Hot components on a robot's circuit boards must shed heat into the metal floor below. The gap from floor to board is 5 mm, set by fixed posts, and solder joints make the board's underside uneven. The part must insulate electrically.

There are 22 hot spots per robot, and one part should serve them all. On the motor boards, posts of 4.2 mm stand 12 mm to the left and right of the middle spot's centre. On the power board the spots are as close as 15 mm, but there the part may be turned by a quarter.

The worst spot gives off 3.5 W, and the temperature step across the gap should stay below 30 K. The boards must not be bowed by the pressure. That makes 2,200 pieces a year.

A hard block would touch an uneven board at a few points only. I use soft silicone gap filler, which flows round the joints and insulates.

Its free thickness is 6 mm. The 5 mm gap squeezes it by a sixth, so it touches everywhere yet presses the board only lightly.

The tight spots set the outline. Between the posts there is 2 × (12 - 2.1) = 19.8 mm, so the pad is 18 mm long. Turned by a quarter, neighbours 15 mm apart allow 14 mm. With filler of 3 W/m K, 5 mm over 18 x 14 mm makes 6.6 K/W, and 3.5 W gives a step of 23 K.

The corners have a radius of 1 mm. A steel-rule die cuts the pads from strip, which is quick for a soft material and needs only a cheap tool.

CAD program (FreeCAD, mm):

```python
"""Thermal pad. Soft gap filler, drawn at its free thickness, 1 into the board that presses it."""

import FreeCAD as App
import Part
from FreeCAD import Vector

THERMAL_PAD, THERMAL_PAD_T = (18, 14), 6  # squeezed by a sixth, to the 5 under the boards


def about(middle, size):
    return middle - size / 2, middle + size / 2


def rounded(width, height, radius, thickness, centre=(0, 0)):
    """A rectangular block with round upright edges."""
    (x0, _), (y0, _) = about(centre[0], width), about(centre[1], height)
    block = Part.makeBox(width, height, thickness, Vector(x0, y0, 0))
    upright = [e for e in block.Edges if e.BoundBox.ZLength > thickness / 2]
    return block.makeFillet(radius, upright)


pad = rounded(*THERMAL_PAD, 1, THERMAL_PAD_T)

result = pad
Part.show(result)
```
